Background: a motorised slide for workshops needs a fixed roof over its rails and screw. The carriage moves beneath it and comes out at both sides. 800 are needed a year.

Heights count from the underside of the slide's base, below which the drive hangs, and y from its middle.

- End plates: outer faces 770 apart. Each has a flat seat at height 88.5, from y 48 to 70 on both sides, and rises to 93.9 within y ±42.5. Below the seats its sides stand at y ±73.4.
- Threads in those seats: M6 at y ±58, 758 apart along the slide.
- Carriage: its deck reaches height 85 out to y ±67. Its arms pass outward with their tops at 78, and its wings stand up from y ±81.5.
- A flat payload plate travels above at height 100.
- Chips and splashes come from above. Water must fall into gutters between y 72 and 78.
- It carries only its own weight and touches nothing that moves.

The section is the same over all 770 mm, so the cover is an extrusion in 6063-T6, sawn, drilled and anodised.

It is 2.5 thick. Its flanks rest on the end plates at 88.5, 3.5 above the deck. The middle steps up to 97, which clears the raised part of the end plates and leaves 3 mm under the payload plate.

The edges turn down to lips at height 81, 3 mm above the carriage's arms. Each lip lies between y 74 and 76.5, so what runs off it drops into the gutter, and the wings pass 5 mm outside. The lips also stiffen the long span between the end plates.

Four 6.6 holes take the screws. The upper edges are rounded to 5 mm, and the cut ends are broken by 0.3 for hands. Two fluted strips run along the top.

The model, in build123d:

```python
"""Cover."""

import math
from build123d import *

LENGTH = 770
END_T = 12  # end plates
CLEAR = {3: 3.4, 4: 4.5, 5: 5.5, 6: 6.6, 8: 9}
EDGE = 0.3  # broken edges
COVER_Y = 76.5
COVER_T = 2.5
COVER_R = 5
LIP_Z, FLANK_Z, BAND_Z = 81, 91, 97  # heights
BAND_Y, BAND_FOOT_Y = 45, 48
BAND_INSET = 1.5  # the step's inner corners lie so much further in
STRIP_Y, FLUTES, FLUTE_W, FLUTE_DEEP = 30, 5, 2, 0.7  # two fluted strips
COVER_SCREW_Y = 58
COVER_SCREWS = [(a * (LENGTH - END_T) / 2, b * COVER_SCREW_Y) for a in (-1, 1) for b in (-1, 1)]


def outline(corners):
    """A face through corners (u, v) or (u, v, radius)."""
    with BuildSketch() as face:
        Polygon(*[c[:2] for c in corners], align=None)
        for radius in sorted({c[2] for c in corners if len(c) > 2}):
            spots = [c[:2] for c in corners if c[2:] == (radius,)]
            fillet([v for v in face.vertices() if any(math.dist((v.X, v.Y), p) < 1e-6 for p in spots)], radius)
    return face.sketch


def flipped(corners):
    return [(-c[0], *c[1:]) for c in reversed(corners)]


def both_sides(half):
    return half + flipped(half)


def end_edges(part):
    """The edges round both ends of an extrusion along x."""
    edges = part.edges().group_by(Axis.X)
    return edges[0] + edges[-1]


def cover_section():
    flutes = [(STRIP_Y + (FLUTES - k) * FLUTE_W / 2, BAND_Z - FLUTE_DEEP * (k % 2)) for k in range(2 * FLUTES + 1)]
    return both_sides([
        (BAND_Y - BAND_INSET, BAND_Z - COVER_T, 0.5), (BAND_FOOT_Y - BAND_INSET, FLANK_Z - COVER_T, 3.5),
        (COVER_Y - COVER_T, FLANK_Z - COVER_T, COVER_R - COVER_T), (COVER_Y - COVER_T, LIP_Z, 1), (COVER_Y, LIP_Z, 1),
        (COVER_Y, FLANK_Z, COVER_R), (BAND_FOOT_Y, FLANK_Z, 1), (BAND_Y, BAND_Z, 2), *flutes,
    ])


with BuildPart() as cover:
    with BuildSketch(Plane.YZ):
        add(outline(cover_section()))
    extrude(amount=LENGTH / 2, both=True)
    chamfer(end_edges(cover), EDGE)
    with Locations(*[(x, y, FLANK_Z) for x, y in COVER_SCREWS]):
        Hole(CLEAR[6] / 2)

result = cover.part
```
